Shaft for a robot joint's motor, 4,000 rpm, 1.1 N m at peak, enclosed beside a greased gear. Positions run from the gear-side face of the wave generator, in mm.

| Neighbour | Size | From – to |
|---|---|---|
| Wave generator, clamped by an M3 screw and washer on its face | bore 9, key 3 × 3 × 10 | 0 – 12.2 |
| Ball bearing | 10 × 19 × 5 | 13.7 – 18.7 |
| Magnet ring, glued, fitted from the gear side | bore 40 | 22.7 – 36.7 |
| Ball bearing, with a shim of 0.3 to 0.7 before it | 8 × 16 × 5 | 39.2 – 44.2 |
| Brake disc, sliding | bore 8, key 2 × 2 × 8 | 47.2 – 56.2 |
| Encoder magnet, glued, 6 diameter × 3 | | its face at 62.7 |

The encoder's sensor begins at 63.7. Four per machine, 400 a year.

Everything on the rotor must run true to one axis, so the shaft and the magnet ring's drum are one piece, turned from C45 bar. Keyways are milled, and the three seats of 9, 10 and 8 mm are ground.

Diameters step down from the 40 mm drum both ways, so parts slide on from either end. A 43 mm rim, 1.5 thick, stops the magnet ring. The first bearing rests against a 12.4 mm shoulder; the shim and second bearing rest against one of 10 mm.

The gear end stops 0.2 mm inside the wave generator's face, so the washer clamps the hub and not the shaft. The M3 thread is 8 deep.

The far end lies at 57.2, 1 mm past the brake disc, with a 3 mm hole 4 deep for the spigot of a glued brass holder that centres the magnet. A pocket in the shaft itself will not do: the magnet is magnetised across its diameter, and steel round half its height draws the field away from the sensor. A drill's point also leaves no flat floor, so a magnet with a 0.3 mm bevel sits 0.2 mm too low. The encoder's designer is asked for the holder: 7.8 mm across, so that the bearing and the brake disc slide on over it, and 4 mm long, with a 2.95 mm spigot 3.5 long and a flat-floored pocket of 6.1 mm, 1.5 deep. It reaches to 61.2, which puts the magnet's face at 61.2 − 1.5 + 3 = 62.7 and leaves 2.5 mm of brass between magnet and steel.

The 9 mm seat, counted as 7.2 mm under its keyway, sees 15 MPa of shear at 1.1 N m.

The part in OpenSCAD (millimetres):

```openscad
// Rotor shaft. Z runs from the gear end to the encoder end; the wave generator's gear-side face, from which the brief measures, lies at z = 35.3.

$fn = 192;
eps = 0.01;

PITCH = 0.5;  // M3
HUB_FLOOR = 14;
SHIM_T = 0.5;
CUP_L = 21.3;
WAVE_L = 12.2;
WAVE_BORE = 9;
SPLINE_Z = HUB_FLOOR + CUP_L;
MOTOR_FLOOR = 54;
STATOR_Z = 60;
STACK = 10;
ROTOR_BORE = 40;
FRONT_BEARING = [10, 19, 5];
REAR_BEARING = [8, 16, 5];
REAR_BEARING_Z = 74.5;
SHAFT_END = 92.5;
HOLDER_HOLE = [3, 4];  // for the spigot of the encoder magnet's brass holder
// DIN 6885 A
WAVE_KEY = [3, 10];
BRAKE_KEY = [2, 8];
WAVE_KEY_Z = 41.5;
BRAKE_KEY_Z = 87;

// The (radius, z) outline of a round piece, counterclockwise, with its square outside corners chamfered.
function half_section(points, ease = 0.3) =
    let (n = len(points))
    [for (i = [0 : n - 1])
        let (
            b = points[i],
            u = b - points[(i + n - 1) % n],
            v = points[(i + 1) % n] - b,
            square = abs(u * v) < 1e-6 && cross(u, v) > 0,
            eased = square && b[0] > 0 && min(norm(u), norm(v)) > 2.5 * ease
        )
        each eased ? [b - u / norm(u) * ease, b + v / norm(v) * ease] : [b]
    ];

// A hole along -Z that ends in the drill's point.
module drilled(d, depth) {
    rotate_extrude()
        polygon([[0, eps], [d / 2, eps], [d / 2, -depth], [0, -depth - 0.3 * d]]);
}

module tapped(m, depth) {
    core = (m - PITCH) / 2;
    deep = depth + 2.5 * PITCH;
    rotate_extrude()
        polygon([[0, eps], [m / 2, eps], [m / 2, -depth], [core, -depth], [core, -deep], [0, -deep - 0.6 * core]]);
}

// A keyway on the shaft's +Y side.
module keyway(diameter, key, z) {
    width = key[0];
    length = key[1];
    translate([0, diameter / 2 - 0.6 * width, z])
        rotate([-90, 0, 0])
            linear_extrude(width)
                hull()
                    for (side = [-1, 1])
                        translate([0, side * (length - width) / 2])
                            circle(d = width);
}

low = SPLINE_Z + 0.2;
wave = WAVE_BORE / 2 - 0.005;
front = FRONT_BEARING[0] / 2;
rear = REAR_BEARING[0] / 2;
drum = ROTOR_BORE / 2 - 0.015;
top = STATOR_Z + STACK + 2;
shoulder = REAR_BEARING_Z - SHIM_T;

module shaft() {
    difference() {
        rotate_extrude()
            polygon(half_section([
                [0, low], [wave, low],
                [wave, SPLINE_Z + WAVE_L], [front, SPLINE_Z + WAVE_L],
                [front, MOTOR_FLOOR], [front + 1.2, MOTOR_FLOOR],
                [front + 1.2, STATOR_Z - 2], [drum, STATOR_Z - 2],
                [drum, top], [drum + 1.5, top],
                [drum + 1.5, top + 1.5], [rear + 1, top + 1.5],
                [rear + 1, shoulder], [rear, shoulder],
                [rear, SHAFT_END], [0, SHAFT_END]
            ]));
        translate([0, 0, low])
            rotate([180, 0, 0])
                tapped(3, 8);
        translate([0, 0, SHAFT_END])
            drilled(HOLDER_HOLE[0], HOLDER_HOLE[1]);
        keyway(WAVE_BORE, WAVE_KEY, WAVE_KEY_Z);
        keyway(REAR_BEARING[0], BRAKE_KEY, BRAKE_KEY_Z);
    }
}

shaft();
```
